Each wing of a camera airplane is held by a sprung slider that drops into a grooved pin. The slider lies in a moulded ASA cup on the fuselage; I need the lid that keeps it in there, 4,000 a year.

The pin's axis is the datum, and depths are from the joint face. The lid may reach from 8 mm ahead of the pin to 44 behind. Between the cup's curved walls there is room from 14.2 above to 7.3 below at the front end, 10.0 to 6.5 halfway, and 5.1 to 5.9 at the rear. The upper wall is open from 22 to 30.5 behind the pin. Ribs to rest on end 3 mm deep, the two nearest at 7 ahead and 7 behind. The slider's face is 3.2 deep. A 6 mm pin passes through. If someone lifts the airplane by a wing, the slider pushes outward with 64 N. Nothing may stand out of the joint.

The lid has to hold 64 N in 3 mm of depth with no room for screws, so it is glued in. I mould it in ASA like the cup, so that one adhesive suits both faces, and at 4,000 a year a small mould is justified.

It is 2.8 mm thick and stays 0.2 mm below the joint face. The outline follows the cup's walls with 0.2 mm for glue. That takes a gap-filling adhesive, as a thin solvent does not bridge it. Along the two long edges, less the opening in the upper wall, that gives about 270 mm² of bond, and 64 N is 0.2 MPa on it.

For bending I count only the 14 mm between the two nearest ribs, less the pin's hole. Over 20 mm from wall to wall, 64 N gives 320 N mm and 32 MPa, below ASA's yield. At 2 mm thick it would be 63 MPa, which is above it. The hole is 6.4 mm, which leaves 0.2 mm round the pin. Both faces are flat, so the lid can be turned over for the other wing.

The part in CadQuery (millimetres):

```python
"""Lock cover. Glued to the cup's upper and lower walls; it takes the slider's thrust when the wing is pulled.

y runs forward and z up. The pin's axis lies at y = -240, z = 5; x = 0 is the middle of the thickness, 1.6 below the joint face.
"""

import math
import cadquery as cq

TRAILING = 3  # thickness of every trailing edge
WING_THICK = 0.115
WING_CAMBER = 0.035
WING = [(100, -10, -329, 1), (300, -12, -324, 1), (545, -14, -305, 1), (890, -17, -277, 1), (930, -18, -276, 0.97),
        (948, -22, -276, 0.8), (957, -31, -272, 0.62), (964, -48, -205, 0.48), (967, -64, -150, 0.4)]
ROOT_X = 116
PLAY = 0.2  # round the pin, and for glue along the walls
WALL = 1.5
LOCK_Y = -240
LOCK_Z = 5
PIN_D = 6
LOCK_RIBS = (-233, -283)
LOCK_COVER_T = 2.8


def between(rows, at):
    """The row at that place, on curves that pass through the given rows and never overshoot them."""
    rates = [[(v - u) / (b[0] - a[0]) for u, v in zip(a, b)] for a, b in zip(rows, rows[1:])]
    slopes = [rates[0], *([2 * p * q / (p + q) if p * q > 0 else 0 for p, q in zip(a, b)] for a, b in zip(rates, rates[1:])), rates[-1]]
    k = next((k for k in range(len(rates)) if (at - rows[k][0]) * (at - rows[k + 1][0]) <= 0), len(rates) - 1)
    h = rows[k + 1][0] - rows[k][0]
    t = (at - rows[k][0]) / h
    return tuple((1 + 2 * t) * (1 - t) ** 2 * a + t * (1 - t) ** 2 * h * p + t * t * (3 - 2 * t) * b + t * t * (t - 1) * h * q
                 for a, b, p, q in zip(rows[k], rows[k + 1], slopes[k], slopes[k + 1]))


def foil_point(row, thick, camber, root):
    """y and height of a NACA four-digit section with a blunt trailing edge. root is the square root of the share of the chord, negative on the lower skin."""
    _, lead, trail, share = row
    s = root * root
    half = 5 * thick * (0.2969 * abs(root) - 0.126 * s - 0.3516 * s ** 2 + 0.2843 * s ** 3 - 0.1036 * s ** 4)
    line = camber * (1 - ((s - 0.4) / (0.4 if s < 0.4 else 0.6)) ** 2)
    side = math.copysign(1, root)
    return lead + s * (trail - lead), share * (lead - trail) * (line + side * half) + side * s * TRAILING / 2


def skin_height(y, side, x=ROOT_X):
    """The upper (1) or lower (-1) skin of the wing."""
    row = between(WING, x)
    return foil_point(row, WING_THICK, WING_CAMBER, side * math.sqrt((row[1] - y) / (row[1] - row[2])))[1]


ends = (LOCK_RIBS[1] - 1, LOCK_RIBS[0] + 1)
low, high = ([(y, skin_height(y, side) - side * (WALL + PLAY)) for y in (ends[0], sum(ends) / 2, ends[1])] for side in (-1, 1))
cover = (
    cq.Workplane("YZ")
    .moveTo(*low[0])
    .threePointArc(low[1], low[2])
    .lineTo(*high[2])
    .threePointArc(high[1], high[0])
    .close()
    .pushPoints([(LOCK_Y, LOCK_Z)])
    .circle(PIN_D / 2 + PLAY)
    .extrude(LOCK_COVER_T / 2, both=True)
)

result = cover
```
